- Fixed part of a small outrunner motor that drives a drone's propeller. It holds the bearings and the wound stator, and bolts to an arm.
- Datum: mounting face, on the shaft's axis.
- Arm: four M2 screws from below on a 12 mm circle, reaching 2.5 mm above the face.
- Bearings 2 × 5 × 2.5 mm, at heights 0 to 2.5 and 6.8 to 9.3 mm. The rotor turns just above the upper one.
- Stator: a stack from 4.5 to 8.5 mm high, with a 7.04 mm bore that has a flat 3.22 mm from the axis, on the side where the leads leave. Its windings hang down to 3.3 mm outside a radius of 5 mm. It must sit at one set angle, so that its three leads leave clear of the screws.
- The rotor runs 0.23 mm outside the stator.
- Load: 8 N of lift through the lower bearing, 30 N down through the upper one in a crash, 0.10 N m of torque.
- The windings are cooled by air alone. 8,000 a year.

With 0.23 mm between rotor and stator, the two bearing seats and the stator's seat must share one axis. That makes it a turned part, in aluminium 6061-T6, with tolerances on those three diameters.

The tube is 7 mm outside. Each bearing presses in from its own end against a step, where the bore narrows to 4.2 mm. The lower step takes the 8 N of lift, the upper one the crash push. An 8 mm collar carries the stator at 4.5 mm.

A flat 3.2 mm from the axis clocks the stator, pointing midway between two feet, where the leads come out. It leaves 0.7 mm of wall over the upper bearing.

Four milled feet, 4 mm wide and 2.5 mm high, carry the M2 threads, about six turns each. They stay 0.8 mm below the windings. The gaps between them let air reach the copper.

CAD program (build123d, mm):

```python
"""Motor base."""

import math
from build123d import *

M2 = 2
MOTOR_PCD = 12
BEARING_D = 5
BEARING_W = 2.5
BEARING_SEAT = BEARING_D - 0.01  # a light press fit
FOOT_W, FOOT_H, BASE_D, FOOT_ROOT_R = 4, 2.5, 16.4, 2.5
COLLAR_D, TUBE_D, TUBE_H, TUBE_BORE = 8, 7, 9.3, 4.2
TUBE_FLAT, LEAD_EXIT = 3.2, 225  # a flat clocks the stator, with its leads between two feet
LEAD_IN, SEAT_LEAD_IN = 0.2, 0.3
STATOR_Z = 4.5


def rounded(corners):
    """A face from (x, y, radius) corners."""
    with BuildSketch(mode=Mode.PRIVATE) as sketch:
        with BuildLine():
            Polyline([c[:2] for c in corners], close=True)
        make_face()
        for x, y, r in corners:
            if r:
                fillet(sketch.vertices().sort_by_distance((x, y, 0))[0], r)
    return sketch.sketch


FEET = [(MOTOR_PCD / 2, 0), (0, MOTOR_PCD / 2), (-MOTOR_PCD / 2, 0), (0, -MOTOR_PCD / 2)]


def turned(profile):
    """A body of revolution about z from (radius, height, corner radius) corners."""
    with BuildPart(mode=Mode.PRIVATE) as part:
        revolve((Plane.XZ * rounded([(*c, 0)[:3] for c in profile])).faces(), Axis.Z)
    return part.part


def base_outline():
    with BuildSketch(mode=Mode.PRIVATE) as sketch:
        for turn in (0, 90):
            SlotOverall(BASE_D, FOOT_W, rotation=turn)
        fillet([v for v in sketch.vertices() if math.hypot(v.X, v.Y) < FOOT_W], 2 * FOOT_ROOT_R - 1)
    return sketch.sketch


seat, bore = BEARING_SEAT / 2, TUBE_BORE / 2
with BuildPart() as part:
    extrude(base_outline(), FOOT_H)
    add(turned([(0, 0), (COLLAR_D / 2, 0), (COLLAR_D / 2, STATOR_Z), (TUBE_D / 2, STATOR_Z), (TUBE_D / 2, TUBE_H - SEAT_LEAD_IN),
                (TUBE_D / 2 - SEAT_LEAD_IN, TUBE_H), (0, TUBE_H)]))
    with Locations(Rot(0, 0, LEAD_EXIT) * Pos(TUBE_FLAT, 0, STATOR_Z)):
        Box(TUBE_D, TUBE_D, TUBE_H, align=(Align.MIN, Align.CENTER, Align.MIN), mode=Mode.SUBTRACT)
    # two bearing seats with a step between them
    add(turned([(0, 0), (seat + LEAD_IN, 0), (seat, LEAD_IN), (seat, BEARING_W), (bore, BEARING_W), (bore, TUBE_H - BEARING_W),
                (seat, TUBE_H - BEARING_W), (seat, TUBE_H - LEAD_IN), (seat + LEAD_IN, TUBE_H), (0, TUBE_H)]), mode=Mode.SUBTRACT)
    with Locations(*FEET):
        Hole(M2 / 2)

result = part.part
```
